The upper spindle bearing of a welding positioner, a sealed 30 x 55 x 13, needs a housing on top of the cradle. Take the cradle's machined seat as datum: it is 102 mm across, with a 60 mm hole through the 3 mm of steel left there, and four M6 screws come up through it on an 84 mm circle. The bearing's upper face must lie 28 mm above the seat, where a cover held by M6 screws on the same circle keeps it in. A circlip 39 mm across turns with the spindle just below the bearing and is fitted from underneath. The bearing passes on about 600 N sideways and 400 N downward. One per machine, 400 a year.

Everything that matters here is round and concentric, so the boss is turned from free-cutting steel: 100 mm across and 28 mm high.

The bearing seat is 55 mm across and 13 mm deep, flush with the top, so the cover keeps the outer ring in but doesn't clamp it: the bearing may be up to 0.12 mm narrower than its nominal 13 mm, and the table can then lift by that much, which does no harm in welding. Below it the bore narrows to 48 mm. That leaves a 3.5 mm shoulder for the downward load and still lets the circlip through with 4.5 mm to spare all round. A 59.96 mm spigot, 3 mm long, centres the boss in the cradle's hole.

Cradle screws and cover screws share four holes on the 84 mm circle, drilled through once and threaded 12 mm from each end. This leaves 11.5 mm of steel to the bearing seat and 5 mm to the outside.

The part in CadQuery (millimetres):

```python
"""Bearing boss."""

import cadquery as cq

PITCH = {3: 0.5, 4: 0.7, 5: 0.8, 6: 1, 8: 1.25}
EDGE = 0.5  # lead-in chamfer of turned pieces
PLATE_T = 4
SPOT_DEEP = 1
TOP_BEARING = (30, 38.5, 55, 13)
BOSS_D, BOSS_H, BOSS_PCD, BOSS_BORE, BOSS_PILOT, BOSS_THREAD = 100, 28, 84, 48, 60, 12

BOSS_NOSE = PLATE_T - SPOT_DEEP

nose = (
    cq.Workplane("XY")
    .circle((BOSS_PILOT - 0.04) / 2)
    .extrude(-BOSS_NOSE)
    .faces("<Z")
    .edges()
    .chamfer(EDGE)
)

boss = (
    cq.Workplane("XY")
    .circle(BOSS_D / 2)
    .extrude(BOSS_H)
    .faces(">Z")
    .edges()
    .chamfer(1)
    .union(nose)
    .faces(">Z")
    .workplane(origin=(0, 0, BOSS_H))
    .cboreHole(BOSS_BORE, TOP_BEARING[2], TOP_BEARING[3])
    .faces(">Z")
    .edges(cq.selectors.RadiusNthSelector(0))
    .chamfer(EDGE)
)

boss = (
    boss.faces(">Z")
    .workplane(origin=(0, 0, BOSS_H))
    .polarArray(BOSS_PCD / 2, 45, 360, 4)
    .hole(6 - PITCH[6])
    .faces(">Z")
    .workplane(origin=(0, 0, BOSS_H))
    .polarArray(BOSS_PCD / 2, 45, 360, 4)
    .hole(6, BOSS_THREAD)
)

lower_threads = (
    cq.Workplane("XY")
    .polarArray(BOSS_PCD / 2, 45, 360, 4)
    .circle(6 / 2)
    .extrude(BOSS_THREAD)
)

result = boss.cut(lower_threads)
```
